Four of these hold the upper deck of a small indoor serving robot above its base plate. Heights are measured from the base plate's top face.
- The deck's underside lies at 160 mm, parallel to the plate.
- Plate and deck each have a 6.6 mm hole on the post's axis. An M6 screw from below reaches 10 mm past the plate's face; one from above reaches 12 mm past the deck's.
- At 80 mm a clip for a 7 mm cable is held against the post's side by an M5 × 10 screw.
- Load: 200 N of push or pull along the axis and 10 N sideways at the deck.
- A battery bracket ends 10 mm from the axis, so stay within 20 mm across.
- Dry indoor use; 240 a year, all alike.

The post has to set a height, take a screw at each end and carry a clip. A plain round bar does all three, so it is turned from 16 mm aluminium 6061 and faced to 160 mm. That leaves 2 mm to the bracket.

Both ends have an M6 thread 15 mm deep, so neither the 10 nor the 12 mm of screw reaches its bottom. The clip's M5 thread crosses the bar at half height and runs right through, so a clip can sit on either side. The end holes stop 18 mm in, far from it.

The cross hole is the weakest section along the axis: 201 - 16 × 5 = 121 mm², so 200 N gives 1.7 MPa. The ends have a 0.5 mm chamfer.

The part in build123d (millimetres):

```python
"""Post."""

from build123d import *

UP = (Align.CENTER, Align.CENTER, Align.MIN)
PLATE_Z = 70
PLATE_T = 10
DECK_Z = 240
PLATE_TOP = PLATE_Z + PLATE_T
LEAD_IN = 0.5
POST_D = 16
POST_L = DECK_Z - PLATE_TOP
END_THREAD = 15
PITCH = {3: 0.5, 4: 0.7, 5: 0.8, 6: 1, 8: 1.25}


def tapped(d, depth):
    """A blind thread, with its tap drill three pitches deeper."""
    Hole(d / 2, depth)
    Hole((d - PITCH[d]) / 2, depth + 3 * PITCH[d])


def pillar(d, length, screw, depth):
    """A round bar with a thread in each end."""
    with BuildPart() as bar:
        Cylinder(d / 2, length, align=UP)
        chamfer(bar.edges().filter_by(GeomType.CIRCLE), LEAD_IN)
        with Locations((0, 0, 0), (0, 0, length)):
            tapped(screw, depth)
    return bar.part


with BuildPart() as post:
    add(pillar(POST_D, POST_L, 6, END_THREAD))
    with Locations(Pos(0, 0, POST_L / 2) * Rot(0, 90, 0)):  # M5 for a cable clip
        Hole(2.5)

result = post.part
```
